At each end of a crawler's front crossbar, a bracket joins the back of the bar to the inner face of a side plate at right angles to it; 40 are needed a year, for use in salt water. Take the line where the two faces meet as datum: the 5 mm crossbar, 100 mm high, runs 10 mm past it and lies on the side plate's front edge; it has clearance holes for M6 at 16 and 42 mm from the datum, whose screws reach 9.4 mm past the bar, and the 15 mm side plate has countersunk M6 holes at 24 and 48 mm behind it, whose screws reach 10 mm past the plate, all four on one level. An obstacle can push the bar back with 500 N at each end, and this joint must open from the front without anyone holding a nut.

A piece of rolled angle already has the shape, so I saw 30 mm off a 63.5 x 63.5 x 6.35 mm angle and drill and tap both legs. The threads replace nuts, and stainless 316 stands the salt water. The screws are stainless A4, which galls in 316 when dry, so each time the bar has been off, the threads are cleaned and the screws go back with fresh medium thread-locker, which also lubricates them.

The plate's front edge takes the push at 500 / (10 · 100) = 0.5 MPa, which is little even for HDPE. Should the bar stand off that edge, the bracket takes the push alone, and bends most at the side leg's first hole, 24 mm back. The front screws' mean distance is 29 mm, so the lever to the middle of the side leg is 25.8 mm and the bending stress is 500 · 25.8 / ((30 − 6) · 6.35² / 6) = 80 MPa. With 3 MPa of direct thrust that is about two fifths of the 205 MPa at which the steel yields. A thread 6.35 mm long gives six turns of M6. The screw tips do not meet: those from the front end 9.4 mm deep, and the nearest one from the side lies 24 mm back.

CAD program (OpenSCAD, mm):

```openscad
// Corner bracket.

$fn = 96;

PLATE = 6.35;
ANGLE_LEG = 63.5;
CORNER_H = 30;
CORNER_FRONT = [16, 42];
CORNER_SIDE = [24, 48];
HOLE_D = 6;
eps = 0.2;

ANGLE = [
    [0, 0], [ANGLE_LEG, 0], [ANGLE_LEG, PLATE],
    [PLATE, PLATE], [PLATE, ANGLE_LEG], [0, ANGLE_LEG]
];

module hole(d, depth) {
    translate([0, 0, -eps])
        cylinder(d = d, h = depth + 2 * eps);
}

module bracket() {
    difference() {
        linear_extrude(CORNER_H, center = true)
            polygon(ANGLE);

        for (x = CORNER_FRONT)
            translate([x, 0, 0])
                rotate([-90, 0, 0])
                    hole(HOLE_D, PLATE);

        for (y = CORNER_SIDE)
            translate([0, y, 0])
                rotate([0, 90, 0])
                    hole(HOLE_D, PLATE);
    }
}

bracket();
```
